Background: all cables of a factory robot enter through a steel plate on the back of its cast-iron base. Water or dust behind that plate would reach 200 V contacts.

Design the seal between plate and base. Positions are from the plate's centre.

- Plate: 160 mm wide, 176 mm high, 3 mm thick, corners of 6 mm radius.
- Machine base: a flat face at least as large as the plate, with an opening 130 mm wide and 148 mm high, corners of 8 mm radius.
- Eight M5 screws: at the four corners (±73, ±81), and at the middle of each side (±73, 0) and (0, ±81).
- Sockets and their wiring fill the opening, so it must stay clear.
- Protection: IP54, with some oil mist in the air.
- Quantity: 300 a year.

What has to be sealed is a frame, 15 mm wide at the sides and 14 mm at top and bottom. I fill it completely: the outline follows the plate and the window follows the opening in the base. No edge then catches dirt outside, and nothing reaches in among the wires.

The screws run through this frame, so the gasket needs eight holes. At 5.5 mm they clear M5 and leave at least 4.25 mm of rubber toward the outer edge. They also hold the gasket in place while the plate goes on.

The material is 1 mm NBR sheet, which stands oil mist. Squeezed by a fifth, it can take up small unevenness between the screws, which are 73 and 81 mm apart, without asking much of a 3 mm plate.

Laser cutting makes outline, window and holes in one pass and needs no tool.

The model, in CadQuery:

```python
"""Connector gasket."""

import cadquery as cq

CLEAR = {3: 3.4, 4: 4.5, 5: 5.5, 6: 6.6, 8: 9, 10: 11, 12: 13.5, 16: 18}
PANEL_W = 160
PANEL_H = 176
GASKET_T = 1
PANEL_SCREWS, PANEL_WINDOW = [(u, v) for u in (-73, 0, 73) for v in (-81, 0, 81) if u or v], (130, 148)

window = cq.Workplane("XY").rect(*PANEL_WINDOW).extrude(GASKET_T).edges("|Z").fillet(8)

gasket = (
    cq.Workplane("XY")
    .rect(PANEL_W, PANEL_H)
    .extrude(GASKET_T)
    .edges("|Z")
    .fillet(6)
    .cut(window)
    .faces(">Z")
    .workplane(origin=(0, 0, 0))
    .pushPoints(PANEL_SCREWS)
    .hole(CLEAR[5])
)

result = gasket
```
